Between the drone's hose and each spray tip we need a body that also holds a shut-off valve against dripping. Liquid arrives from above at 3.5 bar.

- Above: an M12 x 1 port facing down, threaded 9 mm deep, sealed by a flat gasket of 16 mm outside diameter. The lowest of the four is 100 mm above the ground when landed.
- At the side: a bought diaphragm valve with an M14 x 1 outside thread, 7 mm long, and a gasket of 18.6 mm outside diameter. Its 8 mm diaphragm closes on a seat 12 mm inside the port's face, and liquid must reach it from around that seat.
- Below: an ISO 8169 tip with its strainer (10.8 mm across, 19 mm long, rim 15 mm, with a 1.5 mm gasket on each side of the rim), held by a cap with an M18 x 1.5 thread that engages 7.5 mm. The tip ends 19 mm below the body.

It must resist pesticides. We use 2,000 a year.

Flow must go down, sideways round the valve's seat, back through it and down again. Glass-filled polypropylene withstands the liquid, and moulding with a core from each port makes those passages at once. The threads are cut afterwards.

The valve's axis lies 16 mm below the top gasket. A 4.5 mm bore comes down from above and stops 3.2 mm over that axis; a 2.6 mm hole leads from it into the ring round the seat. The seat is a 6 mm post with a 3 mm bore, which opens into the lower passage. Only a 1.5 mm web divides the two bores, so the valve is the only way through.

Below, an 11.2 mm bore takes the strainer. The lower end carries 9 mm of M18 x 1.5, more than the cap engages. Pressure pushes on the cap with only about 62 N.

The body is 44 mm long below its top gasket. With gasket and tip it hangs about 64 mm, so the lowest stays some 36 mm off the ground.

The part in FreeCAD (millimetres):

```python
"""Nozzle body. The liquid comes down into the ring round the valve's seat, and leaves through the seat toward the tip."""

import FreeCAD as App
import Part
from FreeCAD import Vector

NOZZLE_D, NOZZLE_L, VALVE_DROP, VALVE_REACH, VALVE_THREAD = 14, 44, 16, 20, 14
STUD_D, STUD_L, COLLAR_D, COLLAR_H = 12, 8.5, 16, 2
VALVE_BOSS_D = 19.2
NOZZLE_BORE = 4.5
NOZZLE_FEED = 3.2
NOZZLE_DRAIN = 1.7
FILTER_BORE = 11.2
FILTER_ROOM = 19
CAP_THREAD = 18
VALVE_TAP = 7.3
VALVE_DRILL = 8.9


def turned(profile):
    """Revolves (radius, z) points about Z."""
    points = [Vector(r, 0, z) for r, z in profile]
    face = Part.Face(Part.makePolygon(points + points[:1]))
    return face.revolve(Vector(0, 0, 0), Vector(0, 0, 1), 360)


def rod(d, start, end):
    """A boss or a hole between two points."""
    way = end - start
    return Part.makeCylinder(d / 2, way.Length, start, way)


def holes(d, points, low=-50, high=50):
    return [Part.makeCylinder(d / 2, high - low, Vector(x, y, low)) for x, y in points]


def nozzle_profile(machined):
    r, top, low = NOZZLE_D / 2, STUD_D / 2, CAP_THREAD / 2
    stem = [(COLLAR_D / 2, 0), (COLLAR_D / 2, -COLLAR_H), (r, -COLLAR_H - 1), (r, -VALVE_DROP - 3), (r + 1, -VALVE_DROP - 5), (r + 1, 11 - NOZZLE_L), (low, 9 - NOZZLE_L)]
    if not machined:
        return [(0, STUD_L), (top, STUD_L), (top, 0), *stem, (low, -NOZZLE_L), (0, -NOZZLE_L)]
    return [(0, STUD_L), (top - 0.6, STUD_L), (top, STUD_L - 0.6), (top, 1.5), (top - 0.7, 1.5), (top - 0.7, 0), *stem, (low, 1 - NOZZLE_L), (low - 1, -NOZZLE_L), (0, -NOZZLE_L)]


machined = True

across = lambda x, rise=0: Vector(-x, 0, rise - VALVE_DROP)
part = turned(nozzle_profile(machined))
part = part.fuse(Part.makeCone(VALVE_BOSS_D / 2, VALVE_BOSS_D / 2 - 0.3, VALVE_REACH, across(0), Vector(-1, 0, 0)))
part = part.cut(Part.makeCone(VALVE_THREAD / 2 - 0.7, VALVE_THREAD / 2 - 0.55, VALVE_REACH - 5, across(5), Vector(-1, 0, 0)))
part = part.fuse(rod(6, across(4), across(8))).removeSplitter()

cuts = [rod(3, across(0), across(8)), rod(2.6, across(0, 4.8), across(6, 4.8))]
cuts += holes(NOZZLE_BORE, [(0, 0)], low=NOZZLE_FEED - VALVE_DROP)
cuts += holes(NOZZLE_BORE, [(0, 0)], high=NOZZLE_DRAIN - VALVE_DROP)
cuts += holes(FILTER_BORE, [(0, 0)], high=FILTER_ROOM - NOZZLE_L)
if machined:
    cuts.append(rod(VALVE_THREAD - 1, across(VALVE_REACH - VALVE_DRILL), across(VALVE_REACH)))
    cuts.append(rod(VALVE_THREAD, across(VALVE_REACH - VALVE_TAP), across(VALVE_REACH)))
for tool in cuts:
    part = part.cut(tool)

result = part.removeSplitter()
Part.show(result)
```
